Needed 3,000 times a year, this part lines the pocket round a removable 73 x 49 x 33 mm metal block that runs from 0 to 100 °C, and hangs the heat pump, about 6 N with the block, from the case above. With the origin at the centre of the pocket's floor (z up, mm), the floor is an 82 x 58 plate with 5 mm corners, sealed by sponge pressed to 2 mm; the heat sink's top is at z −13.3, with screws at (±25, ±37.5); a circuit board's rear edge hangs at z −37.5 from (±44, −47); and the case is screwed on at (±44, ±35, 14.5), with a 79.7 x 55.2 opening above that. Lid wires drop past at x 0, y 37 to 41, the lid's inside is 81 x 58 from z 28.5 up, and spilt water must stay in the pocket.

The wall touches air and metal near 100 °C and also holds screws, so it is moulded in glass-filled PBT. The pocket is 74 x 50 mm at its foot, 0.5 mm clear of the block all round, and widens upward by 0.5° so that it leaves the core.

Below, the skirt matches the 82 x 58 mm plate and presses the whole width of the sponge. A spigot 1.5 mm long keeps the sponge out of the pocket and ends 0.5 mm above the plate.

A 2.5 mm flange, 96 x 82 mm, takes the case screws and gives a flat seat for a seal. It is notched at the rear for the lid's wires. Four posts reach down to the sink and two longer ones to the board. All are cored from both ends, so that no thick plastic sinks, and ribs brace the sink's posts at the flange.

The part in CadQuery (millimetres):

```python
"""Collar. The centre of the pocket's floor is x = y = 0, z = 80."""

import math
import cadquery as cq

CORE_DRAFT = 0.5  # bosses, ribs and pockets
BOSS_D = 6
BLOCK_W, BLOCK_D, BLOCK_H, BLOCK_R, BLOCK_TOP = 73, 49, 33, 1, 113
SPREADER_W, SPREADER_D, SPREADER_T, SPREADER_R = 82, 58, 6, 5
MODULE_T = 3.8
PAD_H = 3.5
CLAMP_X = 25
SEAL_GAP = 2
FLOOR_Z = BLOCK_TOP - BLOCK_H
SPREADER_Z = FLOOR_Z - SPREADER_T
SINK_Z = SPREADER_Z - MODULE_T - PAD_H  # top of the sink's base
SINK_SCREWS = [(x, y) for x in (-CLAMP_X, CLAMP_X) for y in (-37.5, 37.5)]
COLLAR_W, COLLAR_D, COLLAR_R, COLLAR_TOP, POCKET_PLAY = 79, 54.5, 2, 112.5, 0.5
POCKET_W, POCKET_D = BLOCK_W + 2 * POCKET_PLAY, BLOCK_D + 2 * POCKET_PLAY
SPIGOT, SPIGOT_H = 0.9, 1.5  # it carries the floor gasket, and keeps it out of the pocket
FLANGE_W, FLANGE_D, FLANGE_Z, FLANGE_T, POST_PILOT, POST_PILOT_L = 96, 82, 92, 2.5, 2.5, 10.5
EAR_X = 44
COLLAR_SCREWS = [(x, y) for x in (-EAR_X, EAR_X) for y in (-35, 35)]
SEAL_Z = FLANGE_Z + FLANGE_T
BOARD_Z = 42.5
BOARD_POSTS = [(-EAR_X, -47), (EAR_X, -47)]


def tan(degrees):
    return math.tan(math.radians(degrees))


def level(z):
    return cq.Workplane("XY", origin=(0, 0, z))


def rounded(width, depth, radius):
    return cq.Sketch().rect(width, depth).vertices().fillet(radius)


def cones(places, z, bottom_r, top_r, height):
    """Upright cones that stand on z."""
    cone = cq.Solid.makeCone(bottom_r, top_r, height)
    return level(z).pushPoints(places).eachpoint(lambda loc: cone.moved(loc), True)


def collar_room():
    """The block's pocket, and the coring of the posts."""
    lip = FLOOR_Z + SEAL_GAP - SPIGOT_H
    room = (
        level(lip)
        .placeSketch(rounded(POCKET_W, POCKET_D, BLOCK_R))
        .extrude(COLLAR_TOP - lip, taper=-CORE_DRAFT)
    )
    for places, z, d in ((SINK_SCREWS, SINK_Z, 2.8), (BOARD_POSTS, BOARD_Z, 3.6)):
        depth = SEAL_Z - z - POST_PILOT_L - 2
        room = room.union(
            cones(places, SEAL_Z - depth, d / 2, d / 2 + depth * tan(CORE_DRAFT), depth)
        )
    return room


room, foot = collar_room(), FLOOR_Z + SEAL_GAP

collar = (
    level(SEAL_Z)
    .placeSketch(rounded(COLLAR_W + 0.3, COLLAR_D + 0.3, COLLAR_R + 0.15))
    .extrude(COLLAR_TOP - SEAL_Z, taper=CORE_DRAFT)
    .faces(">Z")
    .edges()
    .fillet(0.6)
)

ears = (
    level(FLANGE_Z)
    .pushPoints([(x, y + 6) for x, y in BOARD_POSTS])
    .slot2D(12 + FLANGE_W - 2 * EAR_X, FLANGE_W - 2 * EAR_X, 90)
    .extrude(FLANGE_T)
)
wire_way = (  # way for the lid's wires
    cq.Workplane("XY", origin=(0, FLANGE_D / 2, FLANGE_Z))
    .placeSketch(rounded(24, 14, 3))
    .extrude(FLANGE_T)
)
screw_holes = level(FLANGE_Z).pushPoints(COLLAR_SCREWS).circle(1.7).extrude(FLANGE_T)
flange = (
    level(FLANGE_Z)
    .placeSketch(rounded(FLANGE_W, FLANGE_D, 5))
    .extrude(FLANGE_T)
    .union(ears)
    .cut(wire_way)
    .cut(screw_holes)
)

skirt = (  # the skirt covers the whole gasket
    level(foot)
    .placeSketch(rounded(SPREADER_W, SPREADER_D, SPREADER_R))
    .extrude(FLANGE_Z - foot, taper=-CORE_DRAFT)
)
spigot = (
    level(foot)
    .placeSketch(rounded(POCKET_W + 2 * SPIGOT, POCKET_D + 2 * SPIGOT, BLOCK_R + SPIGOT))
    .extrude(-SPIGOT_H, taper=CORE_DRAFT)
)
collar = collar.union(flange).union(skirt).union(spigot)

for places, z in ((SINK_SCREWS, SINK_Z), (BOARD_POSTS, BOARD_Z)):  # cored posts carry the sink and the main board's rear edge
    height = FLANGE_Z - z
    collar = collar.union(
        cones(places, z, BOSS_D / 2, BOSS_D / 2 + height * tan(CORE_DRAFT), height)
    ).cut(cones(places, z, POST_PILOT / 2 + 0.05, POST_PILOT / 2 - 0.05, POST_PILOT_L))

ribs = (  # ribs on the sink's posts
    level(FLANGE_Z)
    .pushPoints(SINK_SCREWS)
    .rect(18, 1.6)
    .extrude(-7, taper=CORE_DRAFT)
)

result = collar.union(ribs).cut(room)
```
